The hinge of a motorcycle side stand: a steel leg is welded to this piece, which turns on a pin that is itself free to turn in the yoke.

- Pin: 9.5 mm, greased once a year, running through the piece.
- It sits between two yoke ears, 45 mm apart, and must keep at least 1.5 mm of total end play, paint included, because the pin rocks 2°.
- Material within 20 mm of the pivot axis clears the frame.
- The leg's root, 20 × 22 mm, is welded to one side, and a 5 mm plate beside it. The welds are 4 mm fillets, and their heat must not spoil the fit on the pin.
- Load: 324 N m, tipping the piece on the pin, with the motorcycle at rest.
- Salt and rain. 30,000 a year, at low cost.

Heavy-wall tube in S355 welds well and comes with most of the bore already there, so the work is facing, chamfering and parting off.

Length matters most. If the pressure on the pin rises evenly from the middle to the ends, its peak is 6M/(d·L²): with 324 N m, 9.5 mm and 42 mm of bore, about 116 MPa. I therefore use nearly the whole gap: 43 mm, which leaves 2 mm of end play before paint.

The outside is 19.05 mm, a 3/4 inch tube, which leaves a wall of 4.65 mm under the 4 mm welds. The bore is reamed to 9.75 mm only after welding, so that distortion is cut away. It runs 0.25 mm free on the pin and stays bare of paint. The ends have a 2 mm chamfer outside and 0.5 mm at the bore.

The part in OpenSCAD (millimetres):

```openscad
// Barrel.

$fn = 96;

barrel_d = 19.05;
barrel_l = 43;
barrel_chamfer = 2;
bore_d = 9.75;  // running fit on the pin, bare of paint and greased
bore_chamfer = 0.5;

module barrel() {
    r = barrel_d / 2;
    bore_r = bore_d / 2;
    h = barrel_l / 2;

    rotate_extrude()
        polygon([
            [bore_r, -h + bore_chamfer],
            [bore_r + bore_chamfer, -h],
            [r - barrel_chamfer, -h],
            [r, -h + barrel_chamfer],
            [r, h - barrel_chamfer],
            [r - barrel_chamfer, h],
            [bore_r + bore_chamfer, h],
            [bore_r, h - bore_chamfer]
        ]);
}

barrel();
```
